- Sits in front of a toy robot's face board, so that each of 26 small surface LEDs shows as its own dot through a dark window.
- Datum: x from the face's middle, y up from the floor, z forward from the board's front.
- Eye LEDs: x = ±4.6, ±8.0 and ±11.4 at y = 283.6, 286.2 and 288.8.
- Mouth LEDs: x = ±1.7 and ±5.1 at y = 278.4 and 281.0.
- Board: 29 mm wide from y = 273 to 294, with narrow tabs to y = 265 and 301.
- Helmet posts, 5.5 mm across, end at z = 3 on (0, 269) and (0, 297.5). Screws of 2.6 mm come through the board into them.
- Indoors, no load but the screws' clamping.
- Annual quantity 100,000.

Stray light between LEDs only 2.6 mm apart is the problem, so the mask is black ABS with a separate bore for each LED.

The plate is 1.6 mm thick and stands 1.4 mm off the board, which leaves room for the LEDs. Light from the centre of the next LED enters a bore at 51 degrees or more. It would move 2.0 mm sideways on the way through, but the bore is under 1.8 mm wide, so it strikes the black wall. The bores start from 1.7 mm and leave at least 0.8 mm of plastic between them.

Two 6 mm feet take the screws' clamping between board and helmet posts, so the plate is not bent onto the LEDs. The outline follows the board's.

All bores run forward and widen slightly, so a two-plate mould forms them with plain core pins.

CAD program (FreeCAD, mm):

```python
"""Light mask."""

import math

import FreeCAD as App
import Part
from FreeCAD import Vector


def flipped(points):
    return [(-p[0], *p[1:]) for p in reversed(points)]


def both(points):
    """A symmetric outline from its right half."""
    return [*points, *flipped([p for p in points if p[0]])]


rib_draft = 0.6  # degrees a side, in the bores
clear_d = 2.9
face_screws = ((0, 297.5), (0, 269))
mask_h = 3
face_outline = both([(4, 265, 1), (4, 273, 1), (14.5, 273, 1), (14.5, 294, 1), (4, 294, 1), (3.6, 301, 1)])
led_pitch, row_pitch, mouth_z, dot_d = 3.4, 2.6, 278.4, 1.7
face_leds = [*((side * (4.6 + i * led_pitch), mouth_z + j * row_pitch) for side in (-1, 1) for i in range(3) for j in range(2, 5)),
             *(((i - 1.5) * led_pitch, mouth_z + j * row_pitch) for i in range(4) for j in range(2))]


def contour(points, inset=0.0, z=0.0):
    """A closed outline through counterclockwise corners (x, y, radius), moved inward by inset."""
    corners = [Vector(x, y, z) for x, y, _ in points]
    turns = []
    for k, b in enumerate(corners):
        u = (b - corners[k - 1]).normalize()
        v = (corners[(k + 1) % len(corners)] - b).normalize()
        b = b + Vector(-u.y - v.y, u.x + v.x, 0) * (inset / (1 + u.dot(v)))
        half = u.getAngle(v) / 2
        radius = points[k][2] - math.copysign(inset, u.cross(v).z)
        reach = radius * math.tan(half)
        middle = b + (v - u).normalize() * (radius * (1 / math.cos(half) - 1))
        turns.append((b - u * reach, middle, b + v * reach))
    edges = []
    for turn, following in zip(turns, [*turns[1:], turns[0]]):
        edges.append(Part.Arc(*turn).toShape())
        edges.append(Part.LineSegment(turn[-1], following[0]).toShape())
    return Part.Wire(edges)


def pad(points, z0, z1, lean):
    """An outline at z0, drawn to z1. It narrows on the way by lean degrees a side."""
    inset = (z1 - z0) * math.tan(math.radians(lean))
    return Part.makeLoft([contour(points, 0, z0), contour(points, inset, z1)], True, True)


def post(at, d, z0, z1, lean):
    """A round of diameter d at z0 that narrows toward z1 by lean degrees a side."""
    end_d = d - 2 * (z1 - z0) * math.tan(math.radians(lean))
    return Part.makeCone(d / 2, end_d / 2, z1 - z0, Vector(*at, z0))


def hole(at, d, z0, z1):
    """A cored hole of diameter d at z0 that opens out toward z1."""
    return post(at, d, z0, z1, -rib_draft)


def make_light_mask():
    # Keeps each LED of the face to its own dot
    mask = pad(face_outline, mask_h - 1.6, mask_h, 1)
    mask = mask.multiFuse([post(p, 6, 0, mask_h - 1, -1) for p in face_screws]).removeSplitter()
    return mask.cut([*(hole(p, dot_d, 0, 5) for p in face_leds), *(hole(p, clear_d, -1, 5) for p in face_screws)])


result = make_light_mask()
Part.show(result)
```
